Between the bumper and the nose of a delivery vehicle there is an open slot 75 mm high, which needs a cover. At each end of the slot stands a lidar 103 mm across, its centre 426 mm from the vehicle's centreline and 86 mm behind the cover's foremost line; the cover must not touch it. Two screw points on the bumper's top, 150 mm either side of the centreline and 52 mm behind that line, are there to hold the cover from behind. Two posts for a light number plate stand on its front, 75 mm either side and 59 mm above the bumper. Sun, rain, stone chips and car-park knocks are normal. 300 a year are wanted.

This is a wide, light cover with hardly any load, and 300 a year don't pay for a large injection mould. I form it from 3 mm ABS sheet over a one-sided tool and paint it. ABS takes knocks, and brackets and plate posts can be bonded to it.

The band is 73 mm high, which leaves 1 mm above and below. Its front is gently curved, and both ends wrap backward for about 35 mm, which keeps the end edges straight and hides the slot's corners. Along its length the strip still bends like a flat 3 mm sheet, so beyond the two screw points its ends give under a light push and spring back. The ends splay by about 10°, so the sheet lifts off the tool.

At their rear edges they are 736 mm apart over the outside and stay about 15 mm clear of the lidars. The section is the same all the way up, so two straight saw cuts give the long edges.

The part in CadQuery (millimetres):

```python
"""Bumper band. x runs to the vehicle's left from its centreline, y rearward from the front axle, z up; the cover's foremost line lies at y = -372 and the bumper's top at z = 217."""

import cadquery as cq

WALL = 3  # formed wall
LIP_Z = 292
BUMPER_Z, BAND_X = 217, 370
BAND = (  # the bumper's upper band, between the lidars
    ((110, -372), (290, -361), (362, -353), (373, -290)),
    (200, 200, 18, 5))
BAND_Z = (BUMPER_Z + 1, LIP_Z - 1)
BAND_Y = (-400, -318)
UP = cq.Vector(0, 0, 1)


def blended(points, blends):
    """Rounds the corners of a closed polygon, and gives it as a chain of parabolas by their control points."""
    chain = []
    for k, p in enumerate(points):
        j = (k + 1) % len(points)
        step = points[j] - p
        a, b = min(blends[k] / step.Length, 0.5), 1 - min(blends[j] / step.Length, 0.5)
        stops = [a, (a + b) / 2, b] if b - a > 0.12 else [(a + b) / 2]
        chain += [p + step * t for t in stops] + [points[j]]
    return chain


def inset(chain, depth):
    """The control points moved inward, so that the surface lies deeper by depth everywhere."""
    moved = []
    for k, p in enumerate(chain):
        n1 = UP.cross(p - chain[k - 1]).normalized()
        n2 = UP.cross(chain[(k + 1) % len(chain)] - p).normalized()
        moved.append(p + (n1 + n2) * (depth / (1 + n1.dot(n2))))
    return moved


def skin(depth=0):
    """The smooth solid of the band, its surface lying deeper by depth."""
    half, blends = BAND
    points = [cq.Vector(x, y, 0) for x, y in half] + [cq.Vector(-x, y, 0) for x, y in half[::-1]]
    chain = inset(blended(points, blends + blends[::-1]), depth)
    chain.append(chain[0])
    profile = cq.Workplane("XY", origin=(0, 0, BAND_Z[0]))
    for i in range(0, len(chain) - 1, 2):
        profile = profile.bezier([(p.x, p.y) for p in chain[i:i + 3]])
    return profile.close().extrude(BAND_Z[1] - BAND_Z[0])


box = (
    cq.Workplane("XY", origin=(0, BAND_Y[0], BAND_Z[0]))
    .box(2 * BAND_X, BAND_Y[1] - BAND_Y[0], BAND_Z[1] - BAND_Z[0], centered=(True, False, False))
)

result = skin().cut(skin(WALL)).intersect(box)
```
